One part does three jobs on the far side of a robot's wrist: it is the wrist's pivot, the housing of a small shaft inside it, and part of a grease seal. Datum: pitch axis and the arm's mid-plane, distances outward.

The fork's tip runs from 36 to 41, with a 43 bore and four M3 threads on a 52 circle. You enter from outside. The wrist turns on a 30 × 42 × 7 bearing from 28 to 35, whose inner ring must slide on your part. Its 28 × 38 × 7 lip seal runs on you from 20.5 to 27.5.

Inside is an 8 mm shaft at up to 6000 rpm, in two 8 × 16 × 5 bearings. A gear's hub, 15 in diameter up to 19.5, ends at 20 in a 10.4 boss that touches only the bearing's inner ring, and a pulley begins at 47. An 8 × 14 × 4 seal keeps the gear grease from the belt. The pivot load is about 600 N. 500 a year.

Everything here is round and on one axis, so it is a turned part, in C45 because a seal's lip runs on it.

Outside it steps up toward the fork. The 28 track is plunge ground, with a short cone at the tip to lead the lip on. Then comes the 30 bearing seat, 0.02 under size so that the ring can slide, the 43 pilot, and a 60 flange, 6 thick, against the fork's outer face. Four M3 heads are sunk 3 mm into it.

Inside, the two small bearings sit as far apart as gear and pulley allow, at 20 to 25 and 42 to 47. That steadies the shaft against belt and gear. The seal sits just behind the inner bearing, against a shoulder with an 11 hole.

At its thinnest under the track the wall is 6 mm, ample for 600 N.

CAD program (FreeCAD, mm):

```python
"""Cross shaft sleeve."""

import math
import FreeCAD as App
import Part
from FreeCAD import Vector

LEAD_IN = 0.5
PLAY = 0.03
TIGHT, SLIP, END_FLOAT = 0.02, 0.02, 0.5  # a support bearing has one ring tight and one that slides along the axis; a 688 is half as tight
CLEAR = {3: 3.4, 4: 4.5, 5: 5.5, 6: 6.6, 8: 9}
COUNTERBORE = {3: 6, 4: 8, 5: 10}
WRIST_FLANGE = 6
FLANGE_SINK = 3
J5_SEAL, SHAFT_SEAL = (28, 38, 7), (8, 14, 4)  # rotary shaft seals, DIN 3760 form A: shaft, seat, width
J5_BEARING = (30, 42, 7)
SHAFT_BEARING = (8, 16, 5)
MITRE_MOUNT = 20
FOREARM_SEAT = 41
TIP_IN = 36
WRIST_HALF = 35
SLEEVE_PILOT = 43
SLEEVE_OD = 60
SLEEVE_PCD = 52
SLEEVE_TIP, SLEEVE_CONE, SHAFT_SEAL_Y = 18, (1.3, 3.5), 30  # the cone leads the J5 seal's lip on


def circle(pcd, count):
    """A bolt circle; it straddles both axes."""
    angles = [math.radians((180 + 360 * k) / count) for k in range(count)]
    return [(pcd / 2 * math.cos(a), pcd / 2 * math.sin(a)) for a in angles]


def lead_in(profile, size=LEAD_IN):
    """A half section (r, z), drawn anticlockwise, with its square outer corners chamfered."""
    out = []
    for a, b, c in zip(profile[-1:] + profile, profile, profile[1:] + profile[:1]):
        corner = Vector(b[0], b[1], 0)
        before, after = corner - Vector(a[0], a[1], 0), Vector(c[0], c[1], 0) - corner
        shortest = min(before.Length, after.Length)
        before.normalize()
        after.normalize()
        if b[0] and before.cross(after).z > 0.99 and shortest > 2.4 * size:
            start, end = corner - before * size, corner + after * size
            out += [(start.x, start.y), (end.x, end.y)]
        else:
            out.append(b)
    return out


def turned(profile):
    points = [Vector(r, 0, z) for r, z in profile]
    face = Part.Face(Part.makePolygon(points + points[:1]))
    return face.revolve(Vector(0, 0, 0), Vector(0, 0, 1), 360)


WRIST_BELT_Y = FOREARM_SEAT + WRIST_FLANGE
WRIST_BEARING_Y = WRIST_HALF - J5_BEARING[2]
SEAT_R, LAND_R, SEAT_END = (SHAFT_BEARING[1] - TIGHT / 2) / 2, SHAFT_BEARING[1] / 2 - 1, MITRE_MOUNT + SHAFT_BEARING[2]
SLEEVE_BEARINGS = (MITRE_MOUNT, WRIST_BELT_Y - SHAFT_BEARING[2])
TRACK_R, SEAL_SEAT_R = J5_SEAL[0] / 2, SHAFT_SEAL[1] / 2
SLEEVE_PROFILE = lead_in([(SEAT_R, SLEEVE_TIP), (TRACK_R - SLEEVE_CONE[0], SLEEVE_TIP), (TRACK_R, SLEEVE_TIP + SLEEVE_CONE[1]), (TRACK_R, WRIST_BEARING_Y), ((J5_BEARING[0] - SLIP) / 2, WRIST_BEARING_Y),
                          ((J5_BEARING[0] - SLIP) / 2, WRIST_HALF + END_FLOAT), (J5_BEARING[0] / 2 + 1.5, WRIST_HALF + END_FLOAT),
                          (J5_BEARING[0] / 2 + 1.5, TIP_IN), ((SLEEVE_PILOT - PLAY) / 2, TIP_IN), ((SLEEVE_PILOT - PLAY) / 2, FOREARM_SEAT),
                          (SLEEVE_OD / 2, FOREARM_SEAT), (SLEEVE_OD / 2, WRIST_BELT_Y), (SEAT_R, WRIST_BELT_Y), (SEAT_R, SLEEVE_BEARINGS[1]), (LAND_R, SLEEVE_BEARINGS[1]),
                          (LAND_R, SHAFT_SEAL_Y + 3), (SEAL_SEAT_R - 1.5, SHAFT_SEAL_Y + 3), (SEAL_SEAT_R - 1.5, SHAFT_SEAL_Y), (SEAL_SEAT_R, SHAFT_SEAL_Y), (SEAL_SEAT_R, SEAT_END), (SEAT_R, SEAT_END)])

SLEEVE_HOLES = []
for x, y in circle(SLEEVE_PCD, 4):
    SLEEVE_HOLES.append(Part.makeCylinder(CLEAR[3] / 2, WRIST_FLANGE, Vector(x, y, FOREARM_SEAT)))
    SLEEVE_HOLES.append(Part.makeCylinder(COUNTERBORE[3] / 2, FLANGE_SINK, Vector(x, y, WRIST_BELT_Y - FLANGE_SINK)))

result = turned(SLEEVE_PROFILE).cut(SLEEVE_HOLES).removeSplitter()
Part.show(result)
```
